If a limit switch fails, something solid must end the tilt of a 2 t welding positioner in both directions. Design the fixed half of that stop.

Measure from the inner face of a vertical 20 mm frame wall, and from the stop's middle along the direction of travel.

1. The stop sits on the wall, 350 mm from the tilt axis. A rib stands along one side of it and carries its moment into the wall.
2. Two moving steel lugs, 80 mm wide, sweep past from 42 to 97 mm off the wall. One comes from each direction.
3. One degree past each travel limit, a lug's face is 65 mm from the middle. It should touch rubber there and be stopped dead within another 8 mm.
4. Bought rubber buffers are to be used: 30 across, 20 high, with an M8 × 20 stud.
5. A stalled drive and the load together press with 99 kN.
6. The moving box's side begins 97 mm from the wall. 60 a year are needed.

A 30 mm buffer can't bear 99 kN, so rubber takes the first touch and steel the rest. Each buffer sits in a seat 38 across and 15 deep and stands 5 mm proud. It gives by a quarter of its height before the lug meets the bar. The rubber fills 83% of the seat, so it has somewhere to bulge.

The body is S235 square bar, 80 × 80, sawn 120 long and welded to the wall. The ends lie 60 mm from the middle and the buffers' tips at 65, as asked. The lug overlaps the bar by 38 mm, but it doesn't land flat. It swings about the tilt axis, so its face is parallel to the bar's end at the rubber's first touch and 0.7° out 5 mm later, and its outer edge meets the steel first. The steel, which yields at 215 MPa in a bar this thick, gives way there until 99,000 / 215 = 460 mm² bear the force. That is a strip 12 mm wide, clear of the seat, with a dent about 0.16 mm deep, and the stop still holds. The force acts about 61 mm off the wall and bends the root to 99,000 × 61 / 192,000 = 31 MPa. It also lands up to 35 mm to one side of the bar's middle, which twists the root with about 20 MPa of shear.

The seats' centres are 59 mm from the wall, to put the rubber under the lugs. That leaves a rim of only 2 mm on the bar's free side, which may dent after a hard hit.

CAD program (build123d, mm):

```python
"""Stop bracket."""

from functools import cache
from build123d import *

STOP_BAR = 80
STOP_L = 120
BUFFER_STUD = 20
BUFFER_AT = 59
BUFFER_BORE_D, BUFFER_SUNK = 38, 15  # the rubber gives a quarter and has room to bulge, then steel meets steel
PITCH = {5: 0.8, 6: 1, 8: 1.25, 10: 1.5, 12: 1.75, 16: 2, 20: 2.5}
TAP_DRILL = {5: 4.2, 6: 5, 8: 6.8, 10: 8.5, 12: 10.2, 16: 14, 20: 17.5}
THREAD_DEEP = {5: 12, 6: 13, 8: 18, 10: 21, 12: 24}  # of blind holes
DOWN = (Align.CENTER, Align.CENTER, Align.MAX)
CUT = Mode.SUBTRACT


def holes(points, d, deep, on=Plane.XY):
    """Plain holes that go down from a plane."""
    with Locations(on), Locations(*points):
        Cylinder(d / 2, deep, align=DOWN, mode=CUT)


def tapped(points, d, on=Plane.XY, deep=None):
    """Blind threads that go down from a plane, with the drill's run-out under them."""
    deep = deep or THREAD_DEEP[d]
    holes(points, d, deep, on)
    holes(points, TAP_DRILL[d], deep + 2 * PITCH[d], on)


def top(z):
    return Plane.XY.offset(z)


def under(z):
    """A face that looks down; its y runs against the piece's."""
    return Plane((0, 0, z), (1, 0, 0), (0, 0, -1))


@cache
def make_stop_bracket():
    with BuildPart() as bracket:
        Box(STOP_BAR, STOP_BAR, STOP_L, align=(Align.CENTER, Align.MIN, Align.CENTER))
        for end, at in ((top(STOP_L / 2), (0, BUFFER_AT)), (under(-STOP_L / 2), (0, -BUFFER_AT))):
            holes([at], BUFFER_BORE_D, BUFFER_SUNK, end)
            tapped([at], 8, end.offset(-BUFFER_SUNK), BUFFER_STUD + 2)
    return bracket.part


result = make_stop_bracket()
```
